A propeller of 355.6 mm diameter blows down through a short round duct on a light craft, and this part is the duct's plain middle section. It stands 76.5 mm high between a flared ring below and a rounded lip above, both glued to its edges. A third ring grips its outside at 187 mm radius, from 19.5 to 32.5 mm above the bottom edge. Eight upright struts stand just outside it, at 22.5 degrees and every 45 degrees after that. Three 3 mm stays, at 18, 138 and 258 degrees, run outward from the craft's axis, rising at 14 degrees to the horizontal, and pass through this part about 23 mm above its bottom edge. Air pressure inside is about 360 Pa. One a year.

The rings above and below keep the wall round, so it only has to be light and smooth inside. I roll it warm from a flat foam strip. Routing a plain cylinder from solid would waste nearly all the block.

The wall is 2 mm thick inside the 187 mm grip, which gives a bore of 185 mm radius, 7.2 mm more than the propeller's. Rolling stretches the outside by only about 0.5%. The air pressure pulls round the wall with 360 x 185/2 = 33,000 Pa, or 0.03 MPa, so strength doesn't decide the thickness.

The strip's ends meet in one glued seam, which I place behind a strut. There it is more than 25 degrees from the nearest stay hole.

The three holes are 3.1 mm and are drilled after rolling, along the stays' 14 degree slope, so that the stays slide in straight.

The part in CadQuery (millimetres):

```python
"""Duct wall.

Its bottom edge lies at z = 0 and its seam toward +x, so the stay holes stand at 25.5, 145.5 and 265.5 degrees here.
WALL_SEAT turns it by 112.5 degrees to its place on the craft, where they meet the stays at 138, 258 and 18 degrees.
"""

import math
import cadquery as cq

FACETS = 8
HALF = 180 / FACETS
SEAM = 0.05  # half the glue gap round the flared ring's rim
ROLL_SEAM = 0.1  # degrees left for the glue where a rolled wall closes
BORE_R, WALL_T = 185, 2
WALL_R = BORE_R + WALL_T
BELL_Z = 372
LIP_Z = 472
BELL_R = 204
BELL_T = 2.5
FLARE_R, FLARE_RIM = 25, BELL_R - BELL_T - 2 * SEAM  # rounds the outlet, so that the jet fills the gap under the duct
WALL_Z = BELL_Z + math.sqrt(FLARE_R ** 2 - (BORE_R + FLARE_R - FLARE_RIM) ** 2)
ROD_HOLE = 3.1
STAY_FIRST, STAY_SLOPE, STAY_Z = 258, 14, 372  # STAY_Z: where the stays' lines cross the axis
STAY_TURNS = [STAY_FIRST + 120 * k for k in range(3)]
STAYS = [
    cq.Location((0, 0, 0), (0, 0, 1), turn) * cq.Location((0, 0, STAY_Z), (0, 1, 0), 90 - STAY_SLOPE)
    for turn in STAY_TURNS
]  # z along the stay
WALL_SEAT = cq.Location((0, 0, WALL_Z), (0, 0, 1), 90 + HALF)  # its seam lies behind a strut


def rolled_wall(radius, thickness, height):
    """A sheet rolled to a ring, its seam toward +x."""
    return (
        cq.Workplane("XZ")
        .center(radius - thickness / 2, height / 2)
        .rect(thickness, height)
        .revolve(
            360 - ROLL_SEAM,
            (-(radius - thickness / 2), 0, 0),
            (-(radius - thickness / 2), 1, 0),
        )
    )


wall = rolled_wall(WALL_R, WALL_T, LIP_Z - WALL_Z)
for stay in STAYS:
    rod = cq.Workplane(cq.Plane(WALL_SEAT.inverse * stay)).circle(ROD_HOLE / 2).extrude(BELL_R)
    wall = wall.cut(rod)

result = wall
```
